This plate closes the base of a delivery robot and carries its cabinet with 100 kg inside; 200 a year. Distances are from the axle's middle. It lies on twelve posts with M6 threads, at 215 mm sideways and 240 lengthways, 100 and 300, and 218 and 165, each on all four quarters. Two frame rails bolt on from above with M6 screws, 236 mm to each side, at 120 and 200 mm both ways. A flat steel pan rests on top. A battery set of 298 x 158 mm, centred 127 mm back, and drivers of 288 x 104 mm, centred 135 mm ahead, must lift out upward. An 80 mm fan sits 325 mm back, with four 36 mm cable grommets beside it. Four M4 screws hold a cover 406 to 422 mm ahead. Two stops that keep the pan from sliding forward are screwed on from above with M6 screws, 50 mm to each side and 401.5 mm ahead. Two M4 screws from above hold the rear cover, 150 mm to each side and 378 mm back. Covers leave 518 mm of width, from 445 mm ahead to 402 mm behind.

Eight of the posts stand close to the rails, so most of the cabinet's load goes straight down and the plate mainly ties the parts together. I laser cut it from 6 mm 6061: a third of steel's weight, and thick enough to hold M6 threads one diameter deep, so the rails need no nuts underneath.

The outline is 504 x 836 mm, with bowed ends inside the covers. Two openings, 304 x 176 and 304 x 120 mm, let battery and drivers out with at least 3 mm to spare on each side. They leave 100 mm of plate beside them, under the rails. The post screws are countersunk, so the pan lies flat over them; the front cover's four screws are countersunk too. The fan has a 76 mm opening and M4 threads.

CAD program (build123d, mm):

```python
"""Base plate. The origin lies on its underside, straight above the axle's middle; ahead is -y."""

from math import sqrt
from build123d import *

FRONT_END = (600, 95)
BACK_END = (1200, 75)
BACK_Y = 405.5
CHASSIS_HALF = 252
BASE_T = 6
BASE_POSTS_AT = ((215, 240), (100, 300))
WELL_POST_AT = (218, 165)
BATTERY_Y = 127
BAY_W, BATTERY_BAY_L, DRIVER_BAY_L = 304, 176, 120  # openings in the base plate, under the cabinet's floor
DRIVER_AT = (75, -135)
BACK_RIB_SCREW = (150, 378)
SILL_SCREWS = ((60, -422), (150, -406))
FAN, FAN_Y, FAN_HOLES = (80, 25), 325, 71.5
HARNESS_AT = (122, 335)
HEAVY_AT = (70, 340)
HARNESS_D = 36
FRAME_X = 220
RAIL_W = 32
FOOT_HOLES_Y = (-200, -120, 120, 200)
HEAD_HOLES_Y = (-130, 100, 220)
FLOOR_FRONT_Y = -395
FLOOR_STOP_X = 50
DOOR_STOP = (12, 10)
SIDES = (1, -1)
CLEAR = {3: 3.4, 4: 4.5, 5: 5.5, 6: 6.6, 8: 9}


def both(*points):
    return [(s * x, *rest) for s in SIDES for x, *rest in points]


def four(*points):
    return [(s * x, e * y) for x, y in points for s in SIDES for e in SIDES]


def grid(across, along):
    return four((across / 2, along / 2))


def holes(places, d, depth=None):
    with Locations(*places):
        Hole(d / 2, depth)


def sag(radius, x):
    return radius - sqrt(radius**2 - x**2)


def plan(half, nose, tail, inset=0, front=FRONT_END, back=BACK_END, at=Plane.XY, splay=0):
    """Outline from above: straight sides, bowed ends, round corners; splay widens the nose."""
    with BuildSketch(at) as outline:
        with BuildLine():
            corners = []
            for way, tip, half, (bow, corner) in ((-1, nose + inset, half + splay - inset, front), (1, tail - inset, half - inset, back)):
                bow, corner = bow - inset, corner - inset
                x = (half - corner) * bow / (bow - corner)
                touch = tip - way * sag(bow, x)
                side = tip - way * (corner + sag(bow - corner, half - corner))
                ThreePointArc((-x, touch), (0, tip), (x, touch))
                for s in SIDES:
                    RadiusArc((s * x, touch), (s * half, side), s * way * corner)
                corners.append((half, side))
            for s in SIDES:
                Line(*[(s * x, y) for x, y in corners])
        make_face()
    return outline.sketch


BASE_POST_POINTS = four(*BASE_POSTS_AT)
WELL_POST_POINTS = four(WELL_POST_AT)
RAIL_X = FRAME_X + RAIL_W / 2
FOOT_POINTS, HEAD_POINTS = (both(*[(RAIL_X, y) for y in ys]) for ys in (FOOT_HOLES_Y, HEAD_HOLES_Y))
FLOOR_STOP_POINTS = both((FLOOR_STOP_X, FLOOR_FRONT_Y - DOOR_STOP[0] / 2 - 0.5))
FAN_POINTS = [(x, FAN_Y + y) for x, y in grid(FAN_HOLES, FAN_HOLES)]


def countersunk(points, z, d):
    with Locations(*[(x, y, z) for x, y in points]):
        CounterSinkHole(CLEAR[d] / 2, 1.12 * d + 0.1, 10, 90)


with BuildPart() as plate:
    extrude(plan(CHASSIS_HALF, -439, BACK_Y - 8.5, front=(593, 70), back=(1192, 66)), BASE_T)
    with BuildSketch():
        for y, length in ((BATTERY_Y, BATTERY_BAY_L), (DRIVER_AT[1], DRIVER_BAY_L)):
            with Locations((0, y)):
                RectangleRounded(BAY_W, length, 8)
    extrude(amount=BASE_T, mode=Mode.SUBTRACT)
    countersunk(BASE_POST_POINTS + WELL_POST_POINTS, BASE_T, 6)
    countersunk(both(*SILL_SCREWS), BASE_T, 4)
    holes(FOOT_POINTS + FLOOR_STOP_POINTS, 6)
    holes(FAN_POINTS + both(BACK_RIB_SCREW), 4)
    holes([(0, FAN_Y)], FAN[0] - 4)
    holes(both(HARNESS_AT, HEAVY_AT), HARNESS_D)

result = plate.part
```
